In a shielded jack, the plug's metal shell must be joined electrically to the housing and to two hinged rear covers. One spring on each side does it. Sizes are in mm: x from the jack's centre, y rearward from the port's face, z from mid-height.

- Housing wall: inner face at x 6.4 at y 9, opening 0.6° rearward, with a groove 2.3 wide on z 0 running forward to y 1.6. Within z ±2.9 the wall ends at y 16; beyond that its edge slopes forward.
- Plug shell: side at x 5.84, entering from the front, 750 times.
- A plastic holder with its side at x 6.25, y 10.2 to 11.8, presses towards the wall and is the only fixing.
- A snap arm fills |z| up to 2.2 from y 11.9 back.
- Covers: inner faces at x 6.5, one above and one below z 0. They are hinged at y 14.2, z ±7.7, so as they swing shut their front edges come forward over the spring's rear end, and stop at y 16.1.
- Indoors, dry, −20 to +70 °C.
- Two per jack make 1,000,000 a year.

The spring is stamped from 0.2 mm phosphor bronze strip, spring temper, then nickel plated. A progressive die suits a million a year and makes every bend and both dimples.

A cross bar with two heels lies flat on the housing's wall. The plastic holder has to clamp it, to fix the spring and join it to the housing, but flat strip gets a squeeze of at most 6.25 + 0.2 − 6.41 = 0.04 mm. The moulded holder and the cast wall can each be out by 0.05 mm, which turns that squeeze into 0.06 mm of play. So each heel has a dimple, 1 mm wide and 0.15 mm high towards the holder, at |z| 3.4 and y 11, that bites into the plastic. At worst 6.25 + 0.2 + 0.15 − 6.42 − 0.10 = 0.08 mm of squeeze is left. Until the dimples sink in, the spring stands out to x 6.60, and the wall's rear edge is at 6.47, so a tool presses the heels' front ends inward as the holder enters the housing.

A leaf 2 mm wide runs forward in the groove. It bows inward to x 5.70 at y 5, so the plug pushes it back by 0.14 mm. Its front end turns back towards the wall, so an entering plug slides over it.

Two fingers run rearward at |z| 2.4 and beyond, clear of the snap arm, one for each cover. They are 1.2 mm wide at the end and bow outward at y 17.4, behind the end of the wall. Each cover presses its finger in by a little over 0.3 mm. The fingers' ends turn inward again, so the front edge of a closing cover slides up them.

The model, in OpenSCAD:

```openscad
// Shield spring.

$fn = 96;

height = 18.4;
gap = 0.1;
front_wall = 1.6;
stop_back = 9;
housing_end = 18.45;
step_y = 16.1;
leaf_w = 2;
leaf_t = 0.2;
leaf_r = 0.6;
leaf_crest = 5;
leaf_rise = 0.5;
leaf_lift = 0.2;
finger_z = 2.4;
finger_w = 1.2;
finger_root = 2;
finger_crest = 17.4;
finger_out = 0.55;
board_y = 10.2;
board_t = 1.6;
board_back = board_y + board_t;
base_back = 19.5;
dimple_y = 11;
dimple_z = 3.4;
dimple_w = 1;
dimple_tip = 0.4;
dimple_h = 0.15;
eps = 0.01;

function unit(v) = v / norm(v);

// The points of corner p between its neighbours a and b, rounded to radius r.
function corner(a, p, b, r) =
    r == 0 ? [p] :
    let (
        u = unit(a - p),
        v = unit(b - p),
        half = acos(u * v) / 2,
        inward = unit(u + v),
        along = unit(v - u),
        centre = p + inward * r / sin(half),
        sweep = 180 - 2 * half,
        steps = ceil($fn * sweep / 360)
    )
    [for (i = [0:steps])
        let (angle = sweep * (i / steps - 0.5))
        centre + r * (along * sin(angle) - inward * cos(angle))];

// A polygon from its corners, [x, y, radius].
module rounded_polygon(corners) {
    n = len(corners);
    points = [for (c = corners) [c.x, c.y]];
    polygon([for (i = [0:n - 1])
        each corner(points[(i + n - 1) % n], points[i], points[(i + 1) % n], corners[i].z)]);
}

// A plate across x from its corners, [z, y, radius].
module outline(corners) {
    translate([2, 0, 0])
        rotate([0, -90, 0])
            linear_extrude(4)
                rounded_polygon(corners);
}

// The shield spring's middle lines, as [x from the housing's wall, y]: the leaf that presses on the plug, and the fingers that press on the covers.
function spring_line(line) = [for (p = line) [-p.x - leaf_t / 2, p.y]];

leaf = spring_line([
    [0, board_back],
    [0, board_y],
    [leaf_rise, leaf_crest],
    [leaf_lift, front_wall + 0.3]
]);
fingers = spring_line([
    [0, stop_back],
    [0, step_y],
    [-finger_out, finger_crest],
    [0.15, housing_end - 0.15]
]);

// Half the outline of the shield spring's cross bar, heels and fingers, as [z, y, radius].
heel = stop_back + gap / 2;
edge = finger_z + finger_root;
tip = finger_z + finger_w;
spring_corners = [
    [finger_z, board_y + 0.3, 0.3],
    [finger_z, heel, 0],
    [edge, heel, 0],
    [edge, board_back + 1, 0],
    [tip, step_y - 0.3, 0],
    [tip, base_back, 0],
    [finger_z, base_back, 0],
    [finger_z, board_back, 0.15]
];

// A bent strip about its middle line, which turns right at its first bend and left at its second.
module strip(line, width) {
    runs = [for (i = [0:2]) unit(line[i + 1] - line[i])];
    normals = [for (run = runs) [-run.y, run.x]];
    mitres = [for (i = [0:1]) (normals[i] + normals[i + 1]) / (1 + normals[i] * normals[i + 1])];
    offsets = [for (n = [normals[0], mitres[0], mitres[1], normals[2]]) n * leaf_t / 2];
    left_r = [0, leaf_r + leaf_t, leaf_r, 0];
    right_r = [0, leaf_r, leaf_r + leaf_t, 0];
    left = [for (i = [0:3]) let (p = line[i] + offsets[i]) [p.x, p.y, left_r[i]]];
    right = [for (i = [3:-1:0]) let (p = line[i] - offsets[i]) [p.x, p.y, right_r[i]]];
    linear_extrude(width, center = true)
        rounded_polygon(concat(left, right));
}

// A blunt cone that rises from x towards the holder, its base sunk by eps.
module dimple(x, z) {
    translate([x, dimple_y, z])
        rotate([0, -90, 0])
            rotate_extrude()
                polygon([
                    [0, -eps],
                    [dimple_w / 2, -eps],
                    [dimple_w / 2, 0],
                    [dimple_tip / 2, dimple_h],
                    [0, dimple_h]
                ]);
}

difference() {
    union() {
        intersection() {
            strip(fingers, height);
            outline(concat(
                spring_corners,
                [for (i = [len(spring_corners) - 1:-1:0])
                    let (c = spring_corners[i]) [-c.x, c.y, c.z]]
            ));
        }
        strip(leaf, leaf_w);
        // dimples that bite into the holder, hollow on the wall's side
        for (z = [-dimple_z, dimple_z])
            dimple(-leaf_t, z);
    }
    for (z = [-dimple_z, dimple_z])
        dimple(0, z);
}
```
